Design the upright that holds one end of two press rollers, one above the other. Datum: the middle of its foot, z up, x along the card path.

- Lower roller: axis at z = 187, ball bearing 47 x 14 with a 2.2 mm wave washer behind it, put in from the roller's side.
- Upper roller: its bearing block, 79 wide, slides between axis heights 265.6 and 279.6 on two bronze strips, 12 x 8 x 105, from z = 240. An M6 stop bolt under the block sets its lowest place. Roller and blocks are lowered in from above.
- Side wall on the outer face: 9 mm holes at x = ±52, z = 200.
- Deck below, and bridge plate at z = 347: 9 mm holes at x = ±48.
- There are 37 mm between wall and roller end.
- Locating pins: 6 mm holes in the wall at x = ±52, z = 165; a 6 mm pin in the deck at the datum, under half of the uprights; 4 mm pins up through the bridge plate at x = ±48, 10 mm off the middle of the thickness, to opposite sides.
- Clear guard plate across one edge: 6 mm holes at z = 250 and 332. Cover on the outer face: 4.5 mm holes at x = ±58, z = 290. The same piece serves at both ends of the rollers.

Pressing pulls up at the top with 503 N and pushes down as much in the lower bearing. We build 48 a year.

Both rollers' forces meet in this piece, so it is milled from one 30 mm plate of 6061, 140 x 347 mm. It leaves 7 mm to the roller's end.

A window 80 mm wide, open at the top, lets the roller drop in with its blocks. Two legs of 30 x 30 mm remain. Each carries 252 N, under 2 MPa even at the countersunk holes for the strips' screws.

The lower bearing's seat is 47.01 mm wide and 16.2 deep, for bearing and washer, against a shoulder with a 38 mm bore. Only 9.5 mm of metal lies between this seat and the window's floor. The stop bolt's hole is 15.5 mm deep, so on the centre line it would break into the seat; I put it 22 mm to the side.

M8 threads in foot, top and outer face meet the neighbours' holes, and reamed holes beside them take locating pins. The bearing seat must stay true, so the anodising is masked.

The part in build123d (millimetres):

```python
"""Tower."""

from collections import defaultdict
from build123d import *

CELL = 30
WAIST_Z = 760
DECK_T = 20
DECK_Z = WAIST_Z + CELL + DECK_T
LOWER_Z = 997
BEARING_D = 47
BEARING_W = 14
SEAT_PLAY = 0.01
WAVE_H = 2.2
TOWER_W, TOWER_T, TOWER_TOP_Z, WINDOW_W, WINDOW_Z, WINDOW_R = 140, 30, 1157, 80, 1030, 6.5
TOWER_BOLT_X, WALL_BOLT_X, WALL_BOLT_Z, STOP_X = 48, 52, 1010, 22
WALL_DOWEL_Z = 975
LEG_DOWEL_Y = 10
NIP_GUARD_SCREWS_Z = (1060, 1142)
GIB_SCREWS_Z = (1085, 1120)
SHOULDER_BORE = 38
SHROUD_SCREW_X = 58
SHROUD_SCREW_Z = 1100
X, Y, Z = Vector(1, 0, 0), Vector(0, 1, 0), Vector(0, 0, 1)
BOTH = (-1, 1)
LOW = (Align.CENTER, Align.CENTER, Align.MIN)
COARSE = {3: 0.5, 4: 0.7, 5: 0.8, 6: 1, 8: 1.25, 10: 1.5, 12: 1.75, 16: 2}
CLEARANCE = {3: 3.4, 4: 4.5, 5: 5.5, 6: 6.6, 8: 9}
SINK = 2  # heads sunk so that screws of a stock length reach well into the strips' threads
PRESSED, SLIDING = -0.02, 0.02  # added to a locating pin's diameter for its hole
DIAMOND_SHANK_D = 8
DIAMOND_SHANK_L = 10
DIAMOND_IN = DIAMOND_SHANK_L + 0.2


def drilled(d, at, along, depth, through=True, **more):
    return dict(d=d, at=tuple(at), along=tuple(along), depth=depth, through=through, **more)


def clear(size, at, along, depth, **more):
    return drilled(CLEARANCE[size], at, along, depth, **more)


def sunk(size, at, along, depth, deeper=0):
    """Clearance hole for a countersunk screw, ISO 10642, whose head lies `deeper` under the face."""
    return clear(size, at, along, depth, countersink=round(2.24 * size + 2 * deeper, 2))


def tapped(size, at, along, length, through=False, pitch=None):
    lead = pitch or COARSE[size]
    return drilled(round(size - lead + 0.01, 1), at, along, length if through else length + 2.5 * lead, through, tap=size, tap_depth=length, pitch=lead)


def reamed(d, fit, at, along, depth, through=False):
    return drilled(round(d - 0.1, 1), at, along, depth, through, ream=d + fit)


def pin_seats(first, second, along, depth, through=False):
    """Seats for a wall dowel, so deep, and for a diamond pin, whose hole is blind."""
    return [reamed(6, PRESSED, first, along, depth, through), reamed(DIAMOND_SHANK_D, PRESSED, second, along, DIAMOND_IN)]


def cut_holes(holes):
    """Cuts a list of holes into the part that is being built."""
    kinds = defaultdict(list)
    for h in holes:
        kinds[tuple((k, v) for k, v in h.items() if k not in ("at", "along"))].append(Plane(h["at"], z_dir=h["along"]).location)
    for kind, places in kinds.items():
        h = dict(kind)
        r = h.get("ream", h["d"]) / 2
        with Locations(*places):
            if "tap" in h:
                Cylinder(h["tap"] / 2, h["tap_depth"], align=LOW, mode=Mode.SUBTRACT)
            if not ("tap" in h and h["through"]):
                Cylinder(r, h["depth"], align=LOW, mode=Mode.SUBTRACT)
            if not h["through"]:
                with Locations((0, 0, h["depth"])):
                    Cone(h["d"] / 2, 0, 0.3 * h["d"], align=LOW, mode=Mode.SUBTRACT)
            if "countersink" in h:
                Cone(h["countersink"] / 2, r / 2, (h["countersink"] - r) / 2, align=LOW, mode=Mode.SUBTRACT)
            if "counterbore" in h:
                Cylinder(h["counterbore"][0] / 2, h["counterbore"][1], align=LOW, mode=Mode.SUBTRACT)


def tower_blank():
    """y is the height above the deck; the face toward the roller is z = TOWER_T."""
    with BuildSketch() as s:
        Rectangle(TOWER_W, TOWER_TOP_Z - DECK_Z, align=(Align.CENTER, Align.MIN))
        with Locations((0, WINDOW_Z - DECK_Z)):
            RectangleRounded(WINDOW_W, TOWER_TOP_Z - DECK_Z, WINDOW_R, align=(Align.CENTER, Align.MIN), mode=Mode.SUBTRACT)
    return s.sketch


def bearing_seat(y, t, width):
    return drilled(SHOULDER_BORE, (0, y, t), -Z, t, seat=True, counterbore=(BEARING_D + SEAT_PLAY, width + WAVE_H), countersink=BEARING_D + 1)


TOWER_LEG = (TOWER_W - WINDOW_W) / 2
TOWER_FACE_HOLES = ([bearing_seat(LOWER_Z - DECK_Z, TOWER_T, BEARING_W)]
                    + pin_seats(*[(s * WALL_BOLT_X, WALL_DOWEL_Z - DECK_Z, 0) for s in BOTH], Z, 12)
                    + [tapped(8, (s * WALL_BOLT_X, WALL_BOLT_Z - DECK_Z, 0), Z, 20) for s in BOTH]
                    + [tapped(4, (s * SHROUD_SCREW_X, SHROUD_SCREW_Z - DECK_Z, 0), Z, 10) for s in BOTH])
TOWER_EDGE_HOLES = ([tapped(8, (s * TOWER_BOLT_X, y, TOWER_T / 2), way, 19) for s in BOTH for y, way in ((0, Y), (TOWER_TOP_Z - DECK_Z, -Y))]
                    + [sunk(6, (s * TOWER_W / 2, z - DECK_Z, TOWER_T / 2), -s * X, TOWER_LEG, SINK) for s in BOTH for z in GIB_SCREWS_Z]
                    + [tapped(5, (s * TOWER_W / 2, z - DECK_Z, TOWER_T / 2), -s * X, 10) for s in BOTH for z in NIP_GUARD_SCREWS_Z]
                    + [reamed(4, PRESSED, (s * TOWER_BOLT_X, TOWER_TOP_Z - DECK_Z, TOWER_T / 2 - s * LEG_DOWEL_Y), -Y, 12) for s in BOTH] + [reamed(6, SLIDING, (0, 0, TOWER_T / 2), Y, 12)]
                    + [tapped(6, (STOP_X, WINDOW_Z - DECK_Z, TOWER_T / 2), -Y, 13)])
blank = tower_blank()
thickness = TOWER_T
holes = TOWER_FACE_HOLES + TOWER_EDGE_HOLES

with BuildPart() as part:
    extrude(blank, amount=thickness, dir=Z)
    cut_holes(holes)

result = part.part
```
